Behind the pins of an outdoor 16 A plug, the crimps, cores and cable end have to be buried in solid insulation that also holds the cable, which may move 2 mm at most under 80 N at -25 to 40 °C. From the back of the 36 mm pin carrier, three crimps on a 17.5 mm circle end at 12.5 mm, and 3.7 mm cores run from them, between the carrier's 30 mm long walls, to a 9.6 mm polyurethane jacket cut at 44 mm. A separate outer body is moulded on afterwards and needs about 4 mm of wall; its outside is 42 mm across up to 15 mm, 23 at 43 mm and 29 from 51 to 58 mm, and it ends at 63 mm, beyond which the cable needs guarding against sharp bends for some 20 mm.

TPU is shot straight round the wired carrier, because it bonds to a polyurethane jacket and leaves no gaps round the crimps. It covers 40 mm of jacket, so 80 N shears the bond by 80 / (π × 9.6 × 40) = 0.07 MPa, and the crimps are spared.

The outside follows the outer body about 4 to 5 mm further in: 33 mm across over the crimps, 14.6 at the waist and 21 behind it. The outer shot then has an even wall, and the waist locks it against sliding either way. At the waist 2.5 mm of plastic still covers the jacket.

From 59 mm back the piece is a plain 17.5 mm sleeve. It runs on past the outer body to 84 mm and rounds off at its end, so the cable leaves a soft edge and not a hard one.

The part in CadQuery (millimetres):

```python
"""Inner moulding, with z toward the cable from the mouth of the plug's shroud; the back of the pin carrier is at z = 40."""

from math import cos, radians, sin
import cadquery as cq

DRAFT = 0.6
CABLE_D = 9.6
INSIDE = 4  # length over which the cores settle inside the jacket
CORE_D, CORE_FAN = 3.7, 6  # cores, and the length over which they part
PLUG_BOW = (13, 1)
CORE_LAY = 1.7
SHROUD_L = 37
PIN_CIRCLE, PIN_ANGLES = 17.5, {"L": 150, "N": 30, "PE": 270}
LIVE_D, EARTH_D = 5, 7
CARRIER_T, BOSS_WALL, BOSS_END = 3, 1.7, 44
CARRIER_BACK = SHROUD_L + CARRIER_T
FIN = [(CARRIER_BACK, 14, 1.8), (54, 13.5, 1.5), (70, 2.5, 1.1)]  # z, reach, thickness
COLLAR_OVER, COLLAR_T = 1.8, 1.5
BARREL_D = 4.2
PIN_END = 52.5
TAIL_D, TAIL_END, PLUG_L = 17.5, 120.5, 124
INNER_FORM = [(16.5, CARRIER_BACK), (16.5, 55), (7.3, 82), (7.3, 86), (10.5, 91), (10.5, 96), (TAIL_D / 2, 99)]
PLUG_STRIP = 84  # where the jacket ends


def polar(r, angle):
    return r * cos(radians(angle)), r * sin(radians(angle))


PINS = {net: polar(PIN_CIRCLE / 2, angle) for net, angle in PIN_ANGLES.items()}
PIN_SIZES = {"L": LIVE_D, "N": LIVE_D, "PE": EARTH_D}


def turned(*outline):
    """A solid of revolution about z, closed on the axis at both ends of the outline."""
    start = (0, outline[0][1])
    section = cq.Sketch().polygon([start, *[corner[:2] for corner in outline], (0, outline[-1][1]), start])
    for r, z, radius in (corner for corner in outline if len(corner) == 3):
        section = section.vertices(cq.selectors.NearestToPointSelector((r, z, 0))).fillet(radius).reset()
    return cq.Workplane("XZ").placeSketch(section).revolve(360, (0, 0, 0), (0, 1, 0))


def core_lines(terminals, angles, jacket, bow):
    """The way of each core from its terminal into the jacket."""
    lines = {}
    for net, terminal in terminals.items():
        first, last = cq.Vector(*terminal), cq.Vector(*polar(CORE_LAY, angles[net]), jacket + INSIDE)
        lead = cq.Vector(0, 0, (last - first).Length / 4)
        middle = (first + last) * 0.5
        if net == "PE":
            middle = middle + cq.Vector(*bow, 0)
        lines[net] = cq.Edge.makeBezier([first, first + lead, middle, last - lead, last])
    return lines


PLUG_CORES = core_lines({net: (*pin, PIN_END) for net, pin in PINS.items()}, PIN_ANGLES, PLUG_STRIP, PLUG_BOW)


def cable_room(cores, jacket, end):
    """The room that cores and jacket take in a moulding."""
    room = turned((CORE_D / 2, jacket - CORE_FAN), (CABLE_D / 2, jacket), (CABLE_D / 2, end + 30))
    for line in cores.values():
        sections = []
        for share in (k / 8 for k in range(9)):
            along = line.tangentAt(share, mode="parameter")
            plane = cq.Plane(line.positionAt(share, mode="parameter"), cq.Vector(0, 1, 0).cross(along), along)
            sections.append(cq.Workplane(plane).circle(CORE_D / 2).val())
        room = room.union(cq.Workplane(obj=cq.Solid.makeLoft(sections)))
    return room


def pin_form(net, d):
    """Boss, collar and crimp barrel."""
    return (
        cq.Workplane("XY", origin=(*PINS[net], CARRIER_BACK))
        .circle(d / 2 + BOSS_WALL)
        .extrude(BOSS_END - CARRIER_BACK, taper=DRAFT)
        .faces(">Z").workplane()
        .circle((d + COLLAR_OVER) / 2)
        .extrude(COLLAR_T)
        .faces(">Z").workplane()
        .circle(BARREL_D / 2)
        .extrude(PIN_END - BOSS_END - COLLAR_T)
    )


def wired_carrier():
    """Carrier, pins and cable, as they stand in the mould."""
    # three walls that part the crimps and cores
    fin = cq.Workplane("XY")
    for z, reach, thickness in FIN:
        fin = fin.copyWorkplane(cq.Workplane("XY", origin=(0, 0, z))).rect(reach, thickness, centered=(False, True))
    fin = fin.loft(ruled=True)
    wired = fin.rotate((0, 0, 0), (0, 0, 1), 90)
    for angle in (210, 330):
        wired = wired.union(fin.rotate((0, 0, 0), (0, 0, 1), angle))
    for net, d in PIN_SIZES.items():
        wired = wired.union(pin_form(net, d))
    return wired.union(cable_room(PLUG_CORES, PLUG_STRIP, PLUG_L))


def inner_form():
    return turned(*INNER_FORM, (TAIL_D / 2, TAIL_END, 2), (CABLE_D / 2 + 0.5, PLUG_L))


result = inner_form().cut(wired_carrier())
```
